A toy truck's gearbox is moulded in a left and a right half. On its rear wall two bearing bosses are split by the same seam, and one part must keep both from opening. Datum: the upper boss's axis, at the wall.

1. Upper boss: 4.6 mm diameter, stands 7.6 mm out from the wall.
2. Lower boss: 5.5 mm diameter, 10.4 mm straight below, stands 5.2 mm out.
3. The wall behind the part ends 10.2 mm below the datum. Stay above that line.
4. Gear forces try to part the halves with up to 2 N.
5. A child pushes it on along the bosses with a thumb, without glue, and it must not turn or work loose.
6. Dry indoor use. 100,000 a year.

Two bosses and one direction of assembly suggest a flat plate with an eye above and two legs below. It is ABS, injection moulded flat with all its openings along the push direction, so the mould needs no slides.

The eye is 4.7 mm with four short ribs that reach in to 4.4. They crush on the boss, two on each half, and hold by friction. They are only 0.8 mm long, so they give way before the 1.55 mm ring round them is overstrained.

The legs end 10.0 mm down, 0.2 above the wall's edge. Between them a 5.6 mm arc fits over the 5.5 mm lower boss. That stops the fork from turning and lets the lower halves part by no more than about 0.1 mm. At 2 N the 2.9 mm thickness is ample, so a recess in the outer face leaves a 1.2 mm web there.

CAD program (FreeCAD, mm):

```python
"""Fork. Its eye holds the halves of the upper boss (CRANK) together; its legs stand astride the lower boss (IDLER).
The origin is on the upper boss's axis, at the fork's inner face, 0.2 off the wall; y points up and z away from the wall."""

import FreeCAD as App
import Part
from FreeCAD import Vector

WALL = 1.2
SLIP = 0.1  # pivots and slides that a hand sets
GRIP = 0.2  # a peg crushes the ribs in its hole: 0.1 to 0.3 within the mouldings' scatter, while the hole's wall stays clear of it
CRUSH_RIB = 0.3
POST_RIB_L = 0.8  # on a post in two halves: the ribs' length
GEAR_CENTRES = 10.4
CRANK_Z = 2 * GEAR_CENTRES
BOX_STEP = 10.6
CRANK_BOSS_D = 4.6
IDLER_BOSS_D = 5.5
FORK_T = 2.9


def mirrored(points, z=0.0):
    """A whole outline from its half: the first coordinate changes sign."""
    corners = [Vector(x, y, z) for x, y in points + [(-x, y) for x, y in points[::-1]]]
    return Part.Face(Part.makePolygon(corners + corners[:1]))


def post_hole(d, height):
    """A hole along z that holds the two halves of a post together: two short ribs crush on each half, at some 20 N each."""
    hole = Part.makeCylinder((d + SLIP) / 2, height)
    core = Part.makeCylinder((d - GRIP) / 2, height)
    rib = Part.makeBox(d / 2, CRUSH_RIB, POST_RIB_L, Vector(d / 4, -CRUSH_RIB / 2, 0)).cut(core)
    for angle in (45, 135, 225, 315):
        hole = hole.cut(rib.rotated(Vector(0, 0, 0), Vector(0, 0, 1), angle))
    return hole


foot = BOX_STEP + 0.2 - CRANK_Z
eye = Part.makeCylinder(3.9, FORK_T)
legs = mirrored([(2.6, -2), (4.9, -4.6), (4.9, foot + 0.6), (4.3, foot)]).extrude(Vector(0, 0, FORK_T))
fork = eye.fuse(legs).removeSplitter()
fork = fork.cut(Part.makeCylinder((IDLER_BOSS_D + 0.1) / 2, FORK_T, Vector(0, -GEAR_CENTRES, 0)))
fork = fork.cut(post_hole(CRANK_BOSS_D, FORK_T))
fork = fork.cut(mirrored([(1.6, -4.0), (3.6, -5.4), (3.6, -6.4)], WALL).extrude(Vector(0, 0, FORK_T - WALL)))

result = fork.removeSplitter()
Part.show(result)
```
